This arm tows and lifts the squeegee of a floor robot (1,500 a year, wet floor). All distances run rearward from its level hinge, a 7.94 mm pin through a block 50.8 mm wide. The squeegee's flat top lies 14 mm above the hinge; its 32 mm suction neck stands at 244 mm and two M6 studs at 238 mm, 65 mm either side, and when snagged it must pull free to the rear. A 2 mm rope with a 6 mm ball lifts the arm from below at 137 mm, by 13.5°, into a vee at 101 mm that narrows upward, from 100 mm wide at 22 mm above the hinge to 47 mm wide at 44 mm above it. Lowered, the arm swings 25° about an upright axis 26 mm ahead of the hinge, while the slack rope hangs from a point 114 mm above the arm. The squeegee weighs up to 3.5 kg.

The arm is long, lightly loaded and always wet, so I fold it from 2.28 mm stainless sheet. A channel 56 mm wide straddles the hinge block, and its 26 mm sides keep it stiff. Fully raised, its top stands where the vee is only 54 mm wide; its rounded bends let it in, with about 1.4 mm to spare on each side. Ahead of the hinge the web is cut away, so that it clears the block when the arm rises.

At the rear the web widens into a flat head 164 mm across that lies on the squeegee. Its slots, 33 mm for the neck and 6.6 mm for the studs, are open to the rear, so a snagged squeegee slides out. The neck between channel and head is 40 mm wide. With all 34 N hung 40 mm behind it, the stress is about 40 MPa.

At full swing the rope slants by 32°. A 4.2 mm hole passes it up to about 37° in this sheet, and the 6 mm ball still overlaps the edge by 0.9 mm all round.

CAD program (FreeCAD, mm):

```python
"""Squeegee arm. A channel with a cross head. Its slots for the hand knobs and the port are open to the rear, so that a snagged squeegee pulls out. The origin lies on the floor, 16 behind the hinge and 32 below it; +y points to the rear"""

import FreeCAD as App
import Part
from FreeCAD import Vector
from math import cos, radians, sin, tan

FAR = 800
MEDIUM = 2.28
BEND_R = 2.5
PIN_HOLE_D = 8.2
SQUEEGEE_Y = -113
SQUEEGEE_R = (324, 268)
SQUEEGEE_Z = (16, 46)
REAR_CENTRE = 90  # the rear blade curves about a point so far behind the front blade's, so that their tips meet
PORT_R = (sum(SQUEEGEE_R) + REAR_CENTRE) / 2
PORT_D = 32
KNOB_ANGLE = 11
KNUCKLE_Z = 32
ARM_HINGE_Y = -16
ARM_HALF = 28
DRUM = (100, 205)
DRUM_D = 40
ROPE_D = 2
ROPE_HOLE_D = 4.2
ROPE_R = (DRUM_D + ROPE_D) / 2
ROPE_Y = DRUM[0] + ROPE_R


def polar(r, angle, centre=(0, 0)):
    return centre[0] + r * cos(radians(angle)), centre[1] + r * sin(radians(angle))


def outline(points):
    """A face through corners (u, v) or (u, v, radius)."""
    corners = [Vector(p[0], p[1], 0) for p in points]
    bends = []
    for i, corner in enumerate(corners):
        if len(points[i]) < 3:
            bends.append((corner, None, corner))
            continue
        radius = points[i][2]
        a = (corners[i - 1] - corner).normalize()
        b = (corners[(i + 1) % len(corners)] - corner).normalize()
        half = a.getAngle(b) / 2
        setback = radius / tan(half)
        middle = corner + (a + b).normalize() * (radius / sin(half) - radius)
        bends.append((corner + a * setback, middle, corner + b * setback))
    edges = []
    for (start, middle, end), following in zip(bends, bends[1:] + bends[:1]):
        if middle is not None:
            edges.append(Part.Arc(start, middle, end).toShape())
        edges.append(Part.LineSegment(end, following[0]).toShape())
    return Part.Face(Part.Wire(edges))


def symmetric(half):
    """A line of corners, carried on as its mirror image."""
    return half + [(-p[0], *p[1:]) for p in half[::-1]]


def slot(x, y, width):
    """A slot through the head, round at (x, y) and running 40 to the rear."""
    r, z = width / 2, SQUEEGEE_Z[1]
    arc = Part.Arc(Vector(x - r, y, z), Vector(x, y - r, z), Vector(x + r, y, z)).toShape()
    sides = Part.makePolygon([
        Vector(x + r, y, z),
        Vector(x + r, y + 40, z),
        Vector(x - r, y + 40, z),
        Vector(x - r, y, z),
    ])
    return Part.Face(Part.Wire([arc] + sides.Edges)).extrude(Vector(0, 0, MEDIUM))


KNOBS = [polar(PORT_R, 90 + angle, (0, SQUEEGEE_Y)) for angle in (-KNOB_ANGLE, KNOB_ANGLE)]

top, front, rear = SQUEEGEE_Z[1] + MEDIUM, ARM_HINGE_Y - 10, 186

outside = symmetric([(ARM_HALF, 22), (ARM_HALF, top, BEND_R + MEDIUM)])
inside = symmetric([(ARM_HALF - MEDIUM, 22), (ARM_HALF - MEDIUM, top - MEDIUM, BEND_R)])
profile = outline(outside + inside[::-1])
profile.Placement = App.Placement(Vector(0, rear, 0), App.Rotation(Vector(1, 0, 0), 90))
channel = profile.extrude(Vector(0, front - rear, 0))

head = outline(symmetric([
    (ARM_HALF - 8, rear - 5),
    (ARM_HALF - 8, rear + 4, 1.5),
    (40, rear + 4, 10),
    (82, 204, 8),
    (82, 234, 6),
]))
head.translate(Vector(0, 0, top - MEDIUM))
head = head.extrude(Vector(0, 0, MEDIUM))

part = channel.fuse(head).removeSplitter()
part = part.cut(Part.makeBox(2 * FAR, ARM_HINGE_Y - front, top - KNUCKLE_Z - 10, Vector(-FAR, front, KNUCKLE_Z + 10)))
part = part.cut(Part.makeCylinder(PIN_HOLE_D / 2, 2 * FAR, Vector(-FAR, ARM_HINGE_Y, KNUCKLE_Z), Vector(1, 0, 0)))
# the slack rope slides through it, slanted by the swing
part = part.cut(Part.makeCylinder(ROPE_HOLE_D / 2, 14, Vector(0, ROPE_Y, top - 7)))
part = part.cut(slot(0, SQUEEGEE_Y + PORT_R, PORT_D + 1))
for x, y in KNOBS:
    part = part.cut(slot(x, y, 6.6))

result = part.removeSplitter()
Part.show(result)
```
